The overhung wheels of a skid-steer rover try to bend its thin side walls. A member between each left and right hub is to take that bending.

- Datum: the axle line, midway between the wheels. Inboard means from it toward the rover's middle, along the rover's length. The member ends on two 8 mm aluminium plates, 692 mm apart, that reach from 15 to 80 mm inboard of the axle line and 72 mm above and below it.
- Bending: up to 420 N m in the upright plane, reversing.
- Two gearmotors lie on the axle line between the plates, up to 112 mm across.
- Their plugs, 27 and 15 mm across, stand 159 and 50 mm either side of the middle and reach from 48 to 108 mm off the axle line. On one axle they point straight up, on the other straight inboard. One part must suit both.
- Dry hull; four a year.

A channel can straddle the gearmotors where a tube could not. Its 134 mm web stands 75 mm inboard of the axle line, and its flanges pass above and below the 112 mm parts with 8.5 mm to spare.

The flanges stop 20 mm short of the axle line. Plugs that point up are 27 mm across, so 6.5 mm stays free. Plugs that point inboard stand through 76 mm holes in the web, six at 106 mm pitch; the outer two meet no plug.

In 2.5 mm sheet the section at a hole has a second moment of about 1.49 million mm⁴. So 420 N m gives 420,000 × 67 / 1,490,000 = 19 MPa, low enough for a load that reverses at every turn.

5052-H32 bends without cracking and welds to the aluminium end plates. Laser and press brake make the channel with two bends and no tooling.

CAD program (CadQuery, mm):

```python
"""Hub tie. Takes the overhung wheels' bending from hub to hub, which the walls alone would not bear; the rear motors' plugs stand through its holes.
Drawn lying on its web: x is upright, y runs from hub to hub, and z counts from the web's inboard face, 75 mm inboard of the axle line, toward that line."""

import cadquery as cq

HULL_Y = 375
WALL = 4
SKIN, SKIN_R = 2.5, 4  # the channel's sheet: thickness, inside bend radius
INNER = HULL_Y - WALL
TIE_H, TIE_BACK, TIE_TOE, TIE_FOOT_T, TIE_HOLE, TIE_PITCH = 134, 75, 20, 8, 76, 106  # channel from hub to hub; back and toe count from the axle
TIE_SHIM = 1  # chosen on assembly, from 0.3 to 2
BELL_FLANGE_T = 12
TIE_END = INNER - WALL - BELL_FLANGE_T - TIE_SHIM - TIE_FOOT_T

depth = TIE_BACK - TIE_TOE
hollow = (
    cq.Workplane("XY", origin=(0, 0, SKIN))
    .box(TIE_H - 2 * SKIN, 2 * TIE_END + 2, depth, centered=(True, True, False))
    .edges("|Y and <Z")
    .fillet(SKIN_R)
)
holes = cq.Workplane("XY").rarray(1, TIE_PITCH, 1, 6).circle(TIE_HOLE / 2).extrude(SKIN)

tie = (
    cq.Workplane("XY")
    .box(TIE_H, 2 * TIE_END, depth, centered=(True, True, False))
    .edges("|Y and <Z")
    .fillet(SKIN + SKIN_R)
    .cut(hollow)
    .edges("|X and >Z")
    .fillet(SKIN)
    .cut(holes)
)

result = tie
```
